A laser scanner looks out through a slot in a robot's front skin; this part, 100 a year, lines the slot's left half against dust and carries one side of a small camera. From the centre plane, the skin's inner face and the slot's upper edge, the lower edge lies 38 mm down across the flat nose, 92 mm to the side, and rises to 18 mm down at the slot's end, 121 mm along a face that turns back by 25°. The scanner's head, 55 mm across, has its axis 38 mm behind the skin, reaches up to 2 mm below the datum and stays on the chassis when skin and lining are pulled off forwards; the camera's lug rests 13 mm up, 26 mm to the side and 13 mm behind the skin.

Sloping floor, angled skin and camera boss meet in one piece here, so I print it in PA12 powder, with 3 mm walls, and bond it to the skin.

The floor rises from 38 mm below the datum at the skin to 18 mm at a back wall 52 mm behind. Because the side face turns back, it cuts this slope ever higher, and that gives the slot's rising lower edge. The flat ceiling passes 2 mm over the scanner's head.

A cut-out 58 mm wide leaves 1.5 mm round the front and sides of the head. It is open to the rear, so the lining slides off forwards while the scanner stays. There its sides run straight while the head curves away, and the gap grows to about 5 mm or more at the back wall: fine dust and even grit get past the head, so the lining as drawn misses its first need. A thin brush strip must be added, glued outside the lining along the cut-out and the ceiling's rear edge, with dense bristles that touch the head. They bend as the lining slides off, and stay below the floor or behind the head's axis, clear of the scanner's forward view. How much fine dust they hold back is still to be tried.

For the bond, a lip 9 mm high follows the inside of the skin above the slot. At the end a square tab reaches 15 mm past the slot, where back wall and lip run out into it and would otherwise end in thin points. A 9 mm boss, 13 mm high, takes the camera's tapping screw in a 2.3 mm hole.

The model, in FreeCAD:

```python
"""Scanner hood left. The origin lies on the ground under the robot's middle, z up, the front toward -y; the datum in the text is x = 0, y = -472, z = 172."""

import math
import FreeCAD as App
import Part
from FreeCAD import Vector

BASE_W = 682
BASE_L = 952
BASE_H = 300
NOSE_W, FACET_ANGLE, CREASE_R = 184, 25, 40
SKIN_T = 4
SLOT_AT, SLOT_FOOT, SLOT_END_FOOT, SLOT_TOP, SLOT_BACK_Y, HOOD_WALL, HOOD_LIP = 121, 134, 154, 172, 420, 3, 9
HOOD_TAB = 15  # the hood ends square, this far past the slot
EYE_Z = 199
EYE_BODY_H = 28
EYE_DEPTH = 26
EYE_SCREW_X = 26
SCANNER_Y = 434
SCANNER_D = 56


def sin(angle):
    return math.sin(math.radians(angle))


def cos(angle):
    return math.cos(math.radians(angle))


def tan(angle):
    return math.tan(math.radians(angle))


def base_plan(grow=0):
    """The front left quarter of the base from above, grown outward: half the bow with its round crease, the shoulder left sharp."""
    side, nose, flat = BASE_W / 2 + grow, BASE_L / 2 + grow, NOSE_W / 2 + grow * tan(FACET_ANGLE / 2)
    shoulder = nose - (side - flat) * tan(FACET_ANGLE)
    r = CREASE_R + grow
    t = r * tan(FACET_ANGLE / 2)
    start = Vector(t - flat, -nose, 0)
    middle = start + Vector(-r * sin(FACET_ANGLE / 2), r - r * cos(FACET_ANGLE / 2), 0)
    end = Vector(-flat - t * cos(FACET_ANGLE), t * sin(FACET_ANGLE) - nose, 0)
    crease = Part.Arc(start, middle, end).toShape()
    rest = Part.makePolygon([end, Vector(-side, -shoulder, 0), Vector(-side, 0, 0), Vector(0, 0, 0), Vector(0, -nose, 0), start])
    return Part.Face(Part.Wire([crease] + rest.Edges))


def cross_section(x, points):
    """A face square to the x axis, from (y, z) points."""
    corners = [Vector(x, y, z) for y, z in points]
    return Part.Face(Part.makePolygon(corners + corners[:1]))


side = -1

front, back = -BASE_L / 2 + SKIN_T, -SLOT_BACK_Y
eye_foot, tab_foot = EYE_Z - EYE_BODY_H / 2, SLOT_END_FOOT - HOOD_WALL

hood = cross_section(0, [(front, SLOT_FOOT - HOOD_WALL), (back + HOOD_WALL, SLOT_END_FOOT - HOOD_WALL),
                         (back + HOOD_WALL, SLOT_TOP + HOOD_WALL), (front, SLOT_TOP + HOOD_WALL)])
hood = hood.extrude(Vector(side * BASE_W / 2, 0, 0))

# lip for the bond
lip = Part.makeBox(BASE_W / 2, back + HOOD_WALL - front, HOOD_LIP, Vector(-BASE_W / 2, front, SLOT_TOP))
lip = lip.cut(base_plan(-SKIN_T - HOOD_WALL).extrude(Vector(0, 0, BASE_H)))

# end tab, into which back wall and lip run out
tab = Part.makeBox(HOOD_TAB, HOOD_WALL, SLOT_TOP + HOOD_LIP - tab_foot,
                   Vector(-NOSE_W / 2 - SLOT_AT - HOOD_TAB, -BASE_L / 2 + SKIN_T, tab_foot))
tab.rotate(Vector(-NOSE_W / 2, -BASE_L / 2, 0), Vector(0, 0, 1), side * FACET_ANGLE)

# boss for the obstacle camera
eye_x, eye_y = side * EYE_SCREW_X, front + EYE_DEPTH / 2
boss = Part.makeCylinder(4.5, eye_foot - SLOT_TOP, Vector(eye_x, eye_y, SLOT_TOP))
screw_hole = Part.makeCylinder(2.3 / 2, 9, Vector(eye_x, eye_y, eye_foot - 9))

hood = hood.multiFuse([lip, tab, boss]).removeSplitter()
hood = hood.cut(screw_hole)

slot = cross_section(-BASE_W, [(front, SLOT_FOOT), (back, SLOT_END_FOOT), (back, SLOT_TOP), (front, SLOT_TOP)])
hood = hood.cut(slot.extrude(Vector(2 * BASE_W, 0, 0)))

# room for the scanner, open to the rear
r = SCANNER_D / 2 + 1
left, right = Vector(-r, -SCANNER_Y, 0), Vector(r, -SCANNER_Y, 0)
rear = Vector(0, SCANNER_D, 0)
room_front = Part.Arc(left, Vector(0, -SCANNER_Y - r, 0), right).toShape()
room_rear = Part.makePolygon([right, right + rear, left + rear, left])
room = Part.Face(Part.Wire([room_front] + room_rear.Edges))
hood = hood.cut(room.extrude(Vector(0, 0, SLOT_TOP)))

hood = hood.common(base_plan(-SKIN_T).extrude(Vector(0, 0, BASE_H)))

result = hood.removeSplitter()
Part.show(result)
```
